Join a stepper's shaft to a ball screw, without play and without flexing sideways, because the motor's bearings also steady that end of the screw.

Zero is the screw's shoulder. The screw's end is 8 mm in diameter and reaches 12 mm in. The motor's shaft, also 8 mm with a flat, comes from the other side; its tip is at 14.4 mm. The motor's plate is at 27 mm and must not be touched.

Torque is 0.33 N m in normal running and 1.2 N m in a stall, at up to 1,500 rpm. Each shaft must be clamped by itself, since the motor is fitted later and may be changed in the field with a hex key from one side.

At overrun the carriage's bore passes over the first few millimetres, so stay under 24 mm in diameter. 1,500 stages a year, one each.

A rigid sleeve does both jobs, as long as the two shafts share one true bore. So the part is turned from 6061-T6 and reamed 8 mm straight through, 20 mm in diameter and 25 mm long. That leaves 2 mm to the motor's plate and about 10.6 mm of grip on its shaft.

One lengthwise slit of 0.8 mm lets it close. A half slit across the middle, at 12.5 mm, falls between the shaft ends and frees the two clamps from each other.

Each end has one M3 x 8 button head screw, 6.8 mm off the axis; a socket cap head would stand almost 1 mm out of the sleeve. If it pulls 1.5 kN, friction holds about 0.15 x 1,500 x 0.008 = 1.8 N m, against 1.2 N m in a stall. The flat is not needed for drive.

Both heads sit in deep counterbores on the same side, where one key reaches them and nothing can catch as it turns.

The model, in CadQuery:

```python
"""Coupling. The slit lies toward +x; the half slit lets each end close on its own shaft."""

import cadquery as cq

EDGE = 0.3  # break on small edges
COUPLING_D = 20
COUPLING_L = 25
COUPLING_BORE = 8
COUPLING_BEVEL = 0.8
SLIT = 0.8
CLAMP_SCREW = 3
CLAMP_X = 6.8
CLAMP_PITCH = 13
CLAMP_HOLE, CLAMP_CBORE, CLAMP_SEAT = 3.2, 6, 2.5
CLAMP_Z = ((COUPLING_L - CLAMP_PITCH) / 2, (COUPLING_L + CLAMP_PITCH) / 2)

clamps = [(CLAMP_X, z) for z in CLAMP_Z]
slit = cq.Workplane("XY").box(COUPLING_D, SLIT, COUPLING_L, centered=(False, True, False))
half_slit = cq.Workplane("XY", origin=(0, -COUPLING_D / 2, COUPLING_L / 2)).box(COUPLING_D, COUPLING_D, SLIT)

coupling = (
    cq.Workplane("XY")
    .circle(COUPLING_D / 2)
    .extrude(COUPLING_L)
    .edges("%CIRCLE")
    .chamfer(COUPLING_BEVEL)
    .faces(">Z")
    .workplane()
    .hole(COUPLING_BORE)
    .edges(cq.selectors.RadiusNthSelector(0))
    .chamfer(EDGE)
    .copyWorkplane(cq.Workplane("XZ", origin=(0, -COUPLING_D / 2, 0)))
    .pushPoints(clamps)
    .cboreHole(CLAMP_HOLE, CLAMP_CBORE, COUPLING_D / 2 - CLAMP_SEAT, COUPLING_D / 2)
    .pushPoints(clamps)
    .hole(CLAMP_SCREW)
    .cut(slit)
    .cut(half_slit)
)

result = coupling
```
